This lid closes a quadcopter's battery case, which is 27.6 mm wide, narrowing to 20 mm over the last 8.7 mm, and 82.1 mm long with 1 mm walls, and whose side walls have windows 5.3 mm long, 0.9 to 2.0 mm below the rim, centred 22.4, 43.4 and 64.4 mm behind the nose on both sides and 8.4 mm on the right. Measured down from the rim, a circuit board with a warm charger lies at 11.2 mm in the first 15 mm, a plug socket tops out at 6.2 mm in a 10.2 mm notch in the nose, a USB socket at 8.0 mm in an 8.6 mm notch on the left 8.4 mm back, and the cell, 24.6 mm wide with edges rounded to 1.5 mm, at 2.2 mm from 16.7 to 69.7 mm back, which may swell by 1.2 mm; a red lamp sits 3.0 mm back and 6.3 mm left. The pack slides under a roof 0.2 mm above the rim, except for the last 10 mm, where fingers pull it and a thumb latch, resting at 18.8 mm, may rise 2.8 mm; 200,000 are needed a year.

With 0.2 mm free above the rim and 1.2 mm to keep over the cell, the lid can only be a thin plate inside the walls: 1.0 mm of ABS, flush with the rim.

Seven lugs, each 5 mm long with a 0.5 mm barb, snap into the case's windows, so the pack needs no screws. Injection moulding forms them with everything else underneath:

- two tabs that close the notches above the plug and USB sockets;
- three 1.8 mm pins that hold the board down;
- a rib that stops the thumb latch after 2.8 mm, before it is bent too far.

Six of the lugs hang 0.9 mm below the plate beside the cell. Square lugs, 1.0 mm thick, would reach 0.6 mm in over the cell's edges, where a cell swollen by the full 1.2 mm would press 0.6 mm into their sharp corners and could be pierced. The lugs' inner faces are therefore bevelled, from 0.6 mm inside the lid's edge at the plate to the edge itself at the lug's foot, which clears the swollen cell even where it lies against a side wall.

Five slots over the charger let its heat out, and a 2 mm hole shows the lamp. The nose edge is chamfered to find its way into the bay. Four ribs, 0.6 mm high, give fingers a grip; they sit only on the end that stays outside, since the roof would catch them.

The part in build123d (millimetres):

```python
"""Battery lid, where it lies in the aircraft: the pack's nose is at y = -26.4, the case's rim at z = 28.4, and left is +x."""

import math
from functools import cache
from build123d import *

DRAFT = 1.0
RIB_DRAFT = 0.6
GAP, PLAY = 0.1, 0.15
VENT_W = 1.3
PACK_HALF, PACK_Y, PACK_Z, PACK_WALL, PACK_LEAD = 13.8, (-26.4, 55.7), (11.1, 28.4), 1.0, 0.8
GRIP_HALF, GRIP_Y, GRIP_RIBS, GRIP_RIB_H = 10, 47, (47.5, 49.5, 51.5, 53.5), 0.6  # the end that stands out of the tail
LID_LUGS, LID_LUG_L, LID_BARB = [*((s, y) for s in (1, -1) for y in (-4, 17, 38)), (-1, -18)], 5, 0.5  # side and y
LATCH_Y = (28, 54.1)
LATCH_T = (1.7, 1.2)
PAD_Y, PAD_Z, PAD_TRAVEL = 46.1, 8.4, 2.8
CHARGE_LAMP, CHARGE_WINDOW_D = (6.3, -23.4), 2
PACK_VENTS, PACK_VENT_Y = [2.6 * k for k in range(-2, 3)], (-19.4, -12.6)
USB_Y, USB_W = -18, 8.6  # Micro-USB B socket
PLUG_Z = 19.7
PLUG_W = 10
PLUG_H = 5
BOARD_T = 1.0
PACK_BOARD_HALF, PACK_BOARD_Y, PACK_BOARD_Z = 12.3, (-25.1, -11.3), 16.2
ALONG_X = Plane(origin=(0, 0, 0), x_dir=(0, 1, 0), z_dir=(1, 0, 0))  # points are (y, z), height is x
ALONG_Y = Plane(origin=(0, 0, 0), x_dir=(1, 0, 0), z_dir=(0, -1, 0))  # points are (x, z), height is -y


def lean(height, angle=DRAFT):
    return abs(height) * math.tan(math.radians(angle))


def whole(half):
    """A half outline and its mirror image across x = 0."""
    return [*half, *((-p[0], *p[1:]) for p in reversed(half) if p[0])]


def both(points):
    return [(s * x, y) for x, y in points for s in (1, -1)]


def rect(x0, x1, y0, y1, r=0):
    return [(x0, y0, r), (x1, y0, r), (x1, y1, r), (x0, y1, r)]


def corners(points):
    """Each corner of an outline, with the directions in and out, and its radius."""
    at = [Vector(p[0], p[1]) for p in points]
    return [(b, (b - a).normalized(), (c - b).normalized(), p[2] if len(p) > 2 else 0) for a, b, c, p in zip(at[-1:] + at, at, at[1:] + at[:1], points)]


def inset(points, d):
    """The outline moved inward by d."""
    way = math.copysign(1, sum(a[0] * b[1] - a[1] * b[0] for a, b in zip(points, [*points[1:], points[0]])))
    out = []
    for at, u, v, r in corners(points):
        moved = at + Vector(-u.Y - v.Y, u.X + v.X) * (way * d / (1 + u.dot(v)))
        out.append((moved.X, moved.Y, r and max(r - d * way * math.copysign(1, u.cross(v).Z), 0.2)))
    return out


def outline(points, z=0, plane=Plane.XY):
    """A closed wire through points (x, y) or (x, y, corner radius), at height z over the plane."""
    ends, edges, up = [], [], Vector(0, 0, z)
    for at, u, v, r in corners(points):
        half = math.radians(u.get_angle(v)) / 2
        back = r * math.tan(half)
        ends.append((at - u * back + up, at + (v - u).normalized() * (r / math.cos(half) - r) + up if r else None, at + v * back + up))
    for (a, middle, b), following in zip(ends, ends[1:] + ends[:1]):
        edges += [Edge.make_three_point_arc(a, middle, b)] if middle else []
        edges.append(Edge.make_line(b, following[0]))
    return plane.from_local_coords(Wire(edges))


def prism(points, z0, z1, draft=0, plane=Plane.XY):
    """The outline at z0, drawn to z1 and narrowing by the draft on the way."""
    if not draft:
        return Solid.extrude(Face(outline(points, z0, plane)), plane.z_dir * (z1 - z0))
    return Solid.make_loft([outline(points, z0, plane), outline(inset(points, lean(z1 - z0, draft)), z1, plane)], ruled=True)


def pin(d, at, z0, z1, draft=0, plane=Plane.XY):
    """A round of diameter d at z0, drawn to z1 and narrowing by the draft on the way."""
    base = Plane(plane.from_local_coords((at[0], at[1], z0)), x_dir=plane.x_dir, z_dir=plane.z_dir * math.copysign(1, z1 - z0))
    return Solid.make_cone(d / 2, d / 2 - lean(z1 - z0, draft), abs(z1 - z0), base) if draft else Solid.make_cylinder(d / 2, abs(z1 - z0), base)


PACK_RIM = PACK_Z[1] - PACK_WALL
PACK_PLAN = whole([(PACK_HALF, PACK_Y[0], 1.4), (PACK_HALF, GRIP_Y, 4), (GRIP_HALF, PACK_Y[1], 2)])
PACK_BOARD_TOP = PACK_BOARD_Z + BOARD_T
USB_TOP = PACK_BOARD_TOP + 3.2


def pack_vents(z0, z1):
    """The slots over the charger, cut from z0 to z1."""
    return [prism(rect(x - VENT_W / 2, x + VENT_W / 2, *PACK_VENT_Y, 0.6), z0, z1) for x in PACK_VENTS]


def pack_board_corners():
    return both([(PACK_BOARD_HALF - 1.1, y) for y in (PACK_BOARD_Y[0] + 1.1, PACK_BOARD_Y[1] - 1.1)])


def pack_lead_ins():
    """The chamfers above and below the pack's nose."""
    y = PACK_Y[0]
    return [prism([(y - 1, z - way * (PACK_LEAD + 1)), (y + PACK_LEAD + 1, z + way), (y - 1, z + way)], -20, 20, 0, ALONG_X) for z, way in zip(PACK_Z, (-1, 1))]


def grip_ribs(half, z, way):
    return [prism(rect(-half, half, y - 0.5, y + 0.5), z, z + way * GRIP_RIB_H, 8) for y in GRIP_RIBS]


@cache
def make_battery_lid():
    top, edge = PACK_Z[1], PACK_HALF - PACK_WALL - GAP
    tabs = [(rect(-PLUG_W / 2, PLUG_W / 2, PACK_Y[0], PACK_Y[0] + 1.3), PLUG_Z + PLUG_H / 2 + PLAY), (rect(PACK_HALF - 1.3, PACK_HALF, USB_Y - USB_W / 2, USB_Y + USB_W / 2), USB_TOP)]
    with BuildPart() as lid:
        add(prism(inset(PACK_PLAN, PACK_WALL + GAP), PACK_RIM, top, DRAFT))
        add(grip_ribs(GRIP_HALF - 2, top, 1))
        # tabs that close the notches, pins that hold the board down, and the rib that stops the latch short of the cell
        add([prism(plan, PACK_RIM, end, RIB_DRAFT) for plan, low in tabs for end in (top, low)])
        add([pin(1.8, (x, y - 0.2 * (y > USB_Y)), PACK_RIM, PACK_BOARD_TOP, DRAFT) for x, y in pack_board_corners()[1::2] + pack_board_corners()[2:3]])
        middle = (PAD_Y + LATCH_Y[1]) / 2
        add(prism(rect(-3, 3, middle - 0.5, middle + 0.5), PAD_Z + LATCH_T[1] + PAD_TRAVEL, PACK_RIM, -RIB_DRAFT))
        # lugs that snap into the case's windows, bevelled inside to clear a swollen cell
        lug = [(edge - 0.6, PACK_RIM), (edge, PACK_RIM - 0.9), (edge + GAP + LID_BARB, PACK_RIM - 0.2), (edge + GAP + LID_BARB, PACK_RIM)]
        add([prism([(s * x, z) for x, z in lug], -y - LID_LUG_L / 2, LID_LUG_L / 2 - y, 0, ALONG_Y) for s, y in LID_LUGS])
        add([*pack_vents(PACK_RIM, top), pin(CHARGE_WINDOW_D, CHARGE_LAMP, PACK_RIM, top), pack_lead_ins()[1]], mode=Mode.SUBTRACT)
    return lid.part


result = make_battery_lid()
```
